In a screen printer a polyurethane blade, 640 mm long, 40 mm high and 9 mm thick, is clamped in a holder without being pierced, and this part is the loose half of the clamp. Heights count from the printing edge. The holder backs the blade from 22 mm up, stops its top at 40 mm, and is solid from there to 52 mm; below 22 mm the blade must stay free to bend. A narrow heel on the holder, from 49.5 to 52 mm, stands 0.3 mm behind the blade's front face and sets the squeeze. That squeeze takes about 6 N per mm of length. The clamp is opened for new blades and washed in solvent. Thirty machines a year take one each.

An even grip along 640 mm is the aim. A plain bar will do, so I saw it from extruded flat bar, 30 x 8 mm, and only drill, tap and anodise it. It covers 22 to 52 mm, which gives 18 mm of grip on the rubber and a full bearing on the heel.

The screws sit at 46 mm, between heel and rubber. Tightening them closes the strip onto both, and when it lies flat on the heel the rubber is squeezed by 0.3 mm. But the heel stops only the strip's upper edge: turned harder, the screws tip the strip about it and squeeze the rubber further, so they need a set torque. Each screw's share of the rubber pushes with 6 x 640 / 6 = 640 N, 15 mm below the screw, and the heel bears 4.75 mm above it. The screw must then pull 640 x (15 + 4.75) / 4.75 = 2,660 N, which takes about 0.2 x 2,660 N x 0.005 m = 2.7 N m. All six are tightened to that with a torque wrench.

Six M5 threads, 120 mm apart, share the load. Between two of them the bar bows 6 x 120⁴ / (384 x 70,000 x 1,280) = 0.04 mm, a small part of the squeeze. The threads go right through, so they can be flushed clean of ink.

The model, in CadQuery:

```python
"""Squeegee strip."""

import cadquery as cq

BLADE_L = 640
RUBBER_H = 40
RUBBER_FREE = 22
TANG = (52, 68)
STRIP_T = 8
RUBBER_SQUEEZE = 0.3
SCREW_D = 5
SCREW_COUNT = 6
SCREW_PITCH = 120
SCREW_Z = (RUBBER_H + TANG[0]) / 2  # above the rubber


def make_squeegee_strip():
    return (
        cq.Workplane("XZ", origin=(0, RUBBER_SQUEEZE, (RUBBER_FREE + TANG[0]) / 2))
        .rect(BLADE_L, TANG[0] - RUBBER_FREE)
        .extrude(STRIP_T)
        .faces(">Y")
        .workplane(origin=(0, 0, SCREW_Z))
        .rarray(SCREW_PITCH, 1, SCREW_COUNT, 1)
        .hole(SCREW_D)
    )


result = make_squeegee_strip()
```
